Two proximity switches tell a pallet truck that its forks are fully down or fully up. They do so by watching a lift link swing past. Design the part that holds them.

- It stands on the steel deck; heights count from the deck's top.
- The link pivots 124 mm up. It is a bar 30 mm wide in side view and swings 13.9° either side of level.
- The bracket's centreline lies 127.7 mm from that pivot along the truck, and its face toward the link is 17.5 mm from the link's side.
- Switches: M12 x 1, non-flush, 8 mm range, 25 g each. Each needs free space round its head, and must see the link at one end of the swing only.
- Vibration from travel; no other load.
- 300 trucks a year, one each.

The link's position sets the holes. At the end of its swing, its centreline at the bracket is 127.7 x tan 13.9° = 31.6 mm from level, and its edge another 15/cos 13.9° = 15.4 mm beyond. I put each switch 4 mm inside that edge, 43 mm above and below the pivot's height. The holes are therefore 81 and 167 mm above the deck, and each switch trips just before the end of travel.

One upright plate of 8 mm S355 holds both. It is laser cut and tapped M12 x 1, so a switch screws in to the right depth and one nut locks it. Standing 14 mm proud, its head is clear of the bracket's steel and 3.5 mm from the link, under half its range.

The plate is 183 mm high. It tapers from 48 mm at the welded foot to 32 mm at the top, where there is little to carry.

The model, in OpenSCAD:

```openscad
// Switch bracket, drawn flat. X runs along the truck from the bracket's centreline, Y is the height above the floor,
// with the deck's top at y = 306, and Z points toward the link.

$fn = 96;

LIFT = 120;
CRANK_L = 250;
LINK_RISE = 268;
LINK_WAIST = 15;
CRANK_SWING = 2 * asin(LIFT / 2 / CRANK_L);
HEEL_PIN = [-10, 102];
FRAME_PIN = [HEEL_PIN[0] - sqrt(pow(CRANK_L, 2) - pow(LIFT / 2, 2)), HEEL_PIN[1] + LIFT / 2];
DECK_Z = 286;
DECK_T = 20;
DECK_TOP = DECK_Z + DECK_T;
LIFT_SWITCH_Y = -125;
LIFT_SWITCH_LEAD = 4;  // the upper link's edge passes a switch this far before the end of its swing
SWITCH_BRACKET_T = 8;

UPPER_FRAME_PIN = [FRAME_PIN[0], FRAME_PIN[1] + LINK_RISE];
LIFT_SWITCH_OFF = (LIFT_SWITCH_Y - FRAME_PIN[0]) * tan(CRANK_SWING / 2)
    + LINK_WAIST / cos(CRANK_SWING / 2) - LIFT_SWITCH_LEAD;
LIFT_SWITCH_Z = [for (way = [-1, 1]) UPPER_FRAME_PIN[1] + way * LIFT_SWITCH_OFF];

corners = [
    [-24, DECK_TOP],
    [24, DECK_TOP],
    [16, LIFT_SWITCH_Z[1] + 16],
    [-16, LIFT_SWITCH_Z[1] + 16]
];
corner_r = 12;
hole_d = 12;

// Rounded at the top, with sharp corners at the deck.
module outline() {
    hull() {
        offset(r = corner_r) offset(delta = -corner_r) polygon(corners);
        polygon([corners[0], corners[1], [0, LIFT_SWITCH_Z[0]]]);
    }
}

linear_extrude(height = SWITCH_BRACKET_T)
    difference() {
        outline();
        for (z = LIFT_SWITCH_Z)
            translate([0, z]) circle(d = hole_d);
    }
```
